- Carries the light of one white LED out through the middle of a small headlight on a toy drone.
- Depths are in mm, measured back from the headlight's front plane, on its axis.
- Reflector: a plain round bore, 3.5 across, from depth 2.4 to 3.6. Ahead of it the reflector opens out in steps.
- Lamp board: its face is at depth 4.6, and the LED stands on it. Leave at least 1 mm in front of the board.
- The lens must stay behind the front plane, where fingers and knocks arrive.
- No load but handling; dry outdoor use.
- 400,000 a year.

A plain plug with a rounded nose does the job. Clear polycarbonate takes knocks, and a polished tool gives the faces their clarity without later work.

The body is 3.4 mm across, which leaves 0.05 mm a side in the bore for a film of glue. It is 2.2 mm long, from depth 3.5 to 1.3. The back therefore keeps 1.1 mm from the board, and the nose stays 1.3 mm behind the front plane.

The front edge has a 1.1 mm radius. That rounding begins exactly at the bore's mouth, so the full cylinder is held and only the dome shows. The gate goes on the flat back, close to its rim, away from the middle of the LED's beam. Its mark still shows through the clear plug and scatters a little light, which a toy's headlight can bear. It must be cut to stand no more than 0.1 mm proud, since the back has only that much to spare over the 1 mm to be left before the board.

CAD program (build123d, mm):

```python
"""Headlight lens."""

import math
from functools import cache
from build123d import *

DRAFT = 1.0
LENS_R = 1.7
LENS_BACK = 3.5


def lean(depth, draft=DRAFT):
    return abs(depth) * math.tan(math.radians(draft))


def post(at, d, z0, z1, draft=DRAFT, on=Plane.XY, mode=Mode.ADD):
    """A round boss or hole of diameter d at z0, narrowing toward z1."""
    base = Plane(on.from_local_coords((*at, z0)), on.x_dir, on.z_dir * math.copysign(1, z1 - z0))
    length, up = abs(z1 - z0), (Align.CENTER, Align.CENTER, Align.MIN)
    with Locations(base):
        if draft:
            Cone(d / 2, d / 2 - lean(length, draft), length, align=up, mode=mode)
        else:
            Cylinder(d / 2, length, align=up, mode=mode)


@cache
def make_headlight_lens():
    with BuildPart() as lens:
        post((0, 0), 2 * LENS_R, LENS_BACK, LENS_BACK - 2.2, 0)
        fillet(lens.edges().sort_by(Axis.Z)[0], 1.1)
    return lens.part


result = make_headlight_lens()
```
